Each hind leg of our jumping robot is thrown by one tension spring. Ten are needed a year.

It hooks into two links, each 3.6 mm thick, through 1 mm holes with 0.3 mm chamfers. All three lie in one plane. The holes are 68.7 mm apart with the leg crouched and 35.4 mm apart at the end of the jump.

Wanted:
- about 0.2 J released between those two lengths;
- still taut at 35.4 mm, so that the hooks don't rattle loose;
- no more than 6 mm across, as the links pass close by;
- some thousands of jumps. It is stretched for seconds at a time, in dry indoor air.

Over 33 mm of travel, 0.2 J means about 12 N at full stretch. Music wire of 0.6 mm, wound 5.6 mm across with 30 turns, gives 81,500 x 0.6⁴ / (8 x 5³ x 30) = 0.35 N/mm. Closed, the coil is 18 mm long. Two hooks of 8.2 mm make 34.4 mm free, 1 mm less than the shortest span, so it stays taut.

The hooks are the critical place. Each shank runs close beside its link, 2.2 mm off the spring's axis, turns through the hole and comes back on the other side. With bends of 1.2 mm radius, 12 N gives about 1,590 MPa. For wire of 2,400 MPa I allow 1,800. The coil must therefore be wound with little initial tension: 1 N at most, which makes 13.1 N and about 1,720 MPa. The 1.3 to 2 N usual in a close-wound coil of this size would give 1,750 to 1,850. The last quarter turn of the coil is drawn inward to bring the shank that close.

The coil is wound with plain loops. These are drawn out into shanks and bent where they enter the link. The spring is then stress-relieved, half an hour at about 230 °C, as bends left as formed would open under this load. Only the last bend of each hook, which carries hardly any load, is closed on the leg, since a finished hook couldn't be threaded through the hole.

The part in build123d (millimetres):

```python
"""Leg spring. Stretched along z. Each long shank runs beside its link, turns through the hole and comes back on the other side."""

import math
from build123d import *

def polar(radius, angle, origin=(0, 0)):
    return (origin[0] + radius * math.cos(math.radians(angle)), origin[1] + radius * math.sin(math.radians(angle)))


def turned(point, angle, origin=(0, 0)):
    return polar(point[1], angle + 90, polar(point[0], angle, origin))


CURVED_L, STRAIGHT_L = 40, 38  # pivot to pivot: thigh and coupler, crank and shank
THIGH_ANGLE, CROUCH_ANGLE = 37, -2.5  # above level: rear knee to hip, and the straight links
CURVED_T = 3.6
BOW_RISE = 13
BOW_ANGLE = 15
BOW_R = 12
THIGH_HOOK_ANGLE = 24
COUPLER_HOOK_ANGLE = 16
INSTEP_L = 21.5
INSTEP_ANGLE = -12
TOE_ANGLE = 16
FOOT_R = 2.7
PAD_T = 1
HIP_X = 4.5
LEG_SPRING_D, LEG_SPRING_WIRE, LEG_SPRING_COILS = 5.6, 0.6, 30  # 12 N each when crouched: 0.41 J in all
HOOK_L, HOOK_TAIL_L, HOOK_BEND_R = 8.2, 4, 1.2  # from the link's hole to the coil, and to the wire's end
HOOK_PLAY, END_TURN_L, END_TURN_R = 0.1, 1.5, 1.9  # the last quarter turn is drawn in, so that the shank runs close beside its link
FOOT_ROOT = polar(INSTEP_L, INSTEP_ANGLE, (STRAIGHT_L, 0))
HEEL = turned(polar(FOOT_R + PAD_T, TOE_ANGLE - 90, FOOT_ROOT), CROUCH_ANGLE)
CURVED_END = polar(CURVED_L, THIGH_ANGLE)
REAR_KNEE = (HIP_X - CURVED_END[0], -HEEL[1])
HIP = (HIP_X, REAR_KNEE[1] + CURVED_END[1])
FRONT_KNEE = polar(STRAIGHT_L, CROUCH_ANGLE, HIP)
BOW_CENTRE = (BOW_R, BOW_RISE - BOW_R * math.tan(math.radians(45 - BOW_ANGLE / 2)))
THIGH_HOOK_AT, COUPLER_HOOK_AT = [polar(BOW_R, 180 - angle, BOW_CENTRE) for angle in (THIGH_HOOK_ANGLE, COUPLER_HOOK_ANGLE)]
HOOK_HOLES = (turned(THIGH_HOOK_AT, 0, REAR_KNEE), turned(COUPLER_HOOK_AT, 180, FRONT_KNEE))
REAR_HOOK, FRONT_HOOK = HOOK_HOLES  # a hook's bends rest in the chamfers of its hole, which keeps the wire in the middle
HOOK_ARM = (CURVED_T + LEG_SPRING_WIRE) / 2 + HOOK_PLAY  # from the spring's axis to a shank
LEG_SPRING_L = math.dist(REAR_HOOK, FRONT_HOOK)
COIL_R, COIL_PITCH = (LEG_SPRING_D - LEG_SPRING_WIRE) / 2, (LEG_SPRING_L - 2 * HOOK_L) / LEG_SPRING_COILS
HOOK_DRAW = HOOK_L - 2 * COIL_R  # each hook is drawn out of a plain loop, and outreaches it by so much

lead = 90  # the coil ends so far short of the hooks' plane
with BuildPart() as spring:
    with BuildLine(mode=Mode.PRIVATE):
        helix = Helix(COIL_PITCH, COIL_PITCH * (LEG_SPRING_COILS - lead / 180), COIL_R, center=(0, 0, HOOK_L - HOOK_DRAW + COIL_PITCH * lead / 360))
    coil = helix.rotate(Axis.Z, lead)
    with BuildSketch(Plane(coil @ 0, z_dir=coil % 0)):
        Circle(LEG_SPRING_WIRE / 2)
    sweep(path=coil, is_frenet=True)
    for end, way in ((0, -1), (1, 1)):
        start, heading, tip = coil @ end, (coil % end) * way, end * LEG_SPRING_L - HOOK_DRAW
        root = (HOOK_ARM, 0, start.Z + way * COIL_PITCH * lead / 360)
        with BuildLine() as hook:
            FilletPolyline(start, start + heading * END_TURN_L, root, (HOOK_ARM, 0, tip), (-HOOK_ARM, 0, tip), (-HOOK_ARM, 0, tip - way * HOOK_TAIL_L),
                           radius=[END_TURN_R, HOOK_BEND_R, HOOK_BEND_R, HOOK_BEND_R])
        with BuildSketch(Plane(start, z_dir=heading)):
            Circle(LEG_SPRING_WIRE / 2)
        sweep(path=hook.wire())

result = spring.part
```
